Beside a welding robot stands a small floor stand for its wire spool. This is the upright. Datum: the top of the stand's foot, a 40 mm square tube lying on the floor; z up, x toward the robot.

- Spool arm: 40 mm square, on the rear face, centre at z = 215. Spool, hub and cover weigh 17.2 kg, centred 113 mm behind the post's axis and 98 mm to one side.
- The spool's cover reaches up to z = 385.
- Wire guide: a plate lying on the post's top and reaching out over the cover. Its fitting hangs 10 mm below the plate.
- Cable coupler on the rear face: two M4 screws at z = 323 and 367.

Foot, spool arm and guide plate are joined to the post for good. Keep the top below z = 450. Weld shop, indoors; 200 a year.

A length of 40 x 40 x 4 mm square tube in S235 matches the 40 mm foot and arm, so their sides lie flush. At each of these two joints, two seams are fillets across a flat face, and the other two fill the grooves along the rounded corners of the tube that is met. It is sawn square at both ends.

Length follows from the wire guide. The fitting hangs 10 mm under the plate and must pass over the cover at 385 mm. At 406 mm the post leaves it 11 mm.

The load is small: 17.2 kg is 169 N, which bends the post by 19 N m backward and 17 N m sideways. With a section modulus of about 5.9 cm³ that is some 6 MPa at the worst corner.

So strength doesn't call for a 4 mm wall, but the coupler does. Its two M4 screws go straight into threads in the rear wall, which at 4 mm gives them almost six pitches. They are drilled and tapped in a jig before welding.

CAD program (build123d, mm):

```python
"""Stand post."""

from build123d import *

SQUARE, SQUARE_WALL, SQUARE_R = 40, 3, 4  # square tube
STAND_H = 446
STAND_WALL = 4
STAND_R = 5
AFT = (-1, 0, 0)
ON = (Align.CENTER, Align.CENTER, Align.MIN)


def mouths(points, way):
    return Locations(*[Plane(p, z_dir=way).location for p in points])


def drilled(points, way, d, depth):
    with mouths(points, way):
        Cylinder(d / 2, depth, align=ON, mode=Mode.SUBTRACT)


def box_section(plane, w=SQUARE, h=SQUARE, r=SQUARE_R, wall=SQUARE_WALL):
    with BuildSketch(plane) as section:
        RectangleRounded(w, h, r)
        RectangleRounded(w - 2 * wall, h - 2 * wall, r - wall, mode=Mode.SUBTRACT)
    return section.sketch


COUPLER_Z, COUPLER_SCREWS = 385, (-22, 22)

with BuildPart() as part:
    extrude(box_section(Plane.XY, r=STAND_R, wall=STAND_WALL), STAND_H - SQUARE)
    drilled([(0, 0, COUPLER_Z - SQUARE + z) for z in COUPLER_SCREWS], AFT, 4, SQUARE)

result = part.part
```
